A fire hose joins the drone's inlet pipe through a loose nut, so nobody has to turn the hose. I need the piece on the pipe's end that the nut pulls against.

The pipe has an M32 × 1.5 male thread, 15 mm long, and a 27 mm bore. The nut slips on over the pipe first: its end flange has a 32.6 mm hole, and behind that it is 39 mm wide inside. The hose coupling's flat end, 41.9 mm across with a 20 mm bore, is drawn up from below. Both joints use the same flat rubber gasket, 31.6 × 26 × 2 mm, to be squeezed to 1.6 mm.

Water is at 20 bar, or 40 if the nozzle clogs. A rope carries the hose's weight. Fifty a year.

The nut can only pass the pipe's end before there is a shoulder, so the shoulder must be a separate collar, screwed on afterwards. At 38.5 mm outside it turns freely in the nut and overlaps the flange's hole by almost 3 mm all round. At 40 bar the joint is pushed apart with 3.2 kN, about 12 MPa on that shoulder.

The top has the M32 thread in a 15 mm deep mouth, with a 3 mm relief where the tool runs out. The pipe's end presses the first gasket on a 4 mm web. Below the web, a recess 1.6 mm deep holds the second: the coupling stops on the metal rim, so the gasket is always squeezed by the same 0.4 mm, however hard the nut is tightened. The 26 mm bore matches the gaskets.

All of it is round, so it is turned from 6061-T6 bar, thread side first. It is 20.6 mm long.

The model, in CadQuery:

```python
"""Swivel collar. Screwed on the inlet bend from z = 0 down; the hose coupling stops on its rim and squeezes the gasket in its recess."""

import cadquery as cq

LEAD_IN = 0.5
PIPE_D = 32
PIPE_WALL = 2.5
GASKET_SET = 1.6
FEMALE_L = 15
SWIVEL_COLLAR_D = 38.5
SWIVEL_WEB = 4

PIPE_BORE = PIPE_D - 2 * PIPE_WALL
SWIVEL_COLLAR_L = FEMALE_L + SWIVEL_WEB + GASKET_SET


def female_end(d=PIPE_D, length=FEMALE_L, relief=3):
    """A threaded mouth with its relief."""
    mouth = cq.Workplane("XY").circle(d / 2).extrude(-length)
    groove = (
        cq.Workplane("XY", origin=(0, 0, -length))
        .circle((d + 0.5) / 2)
        .extrude(relief)
    )
    return mouth.union(groove)


collar = (
    cq.Workplane("XY")
    .circle(SWIVEL_COLLAR_D / 2)
    .extrude(-SWIVEL_COLLAR_L)
    .edges("%CIRCLE")
    .chamfer(LEAD_IN)
)
collar = collar.cut(
    cq.Workplane("XY").circle((PIPE_BORE - 1) / 2).extrude(-SWIVEL_COLLAR_L)
)
collar = collar.cut(female_end())
collar = collar.cut(
    cq.Workplane("XY", origin=(0, 0, -SWIVEL_COLLAR_L))
    .circle(PIPE_D / 2)
    .extrude(GASKET_SET)
)

result = collar
```
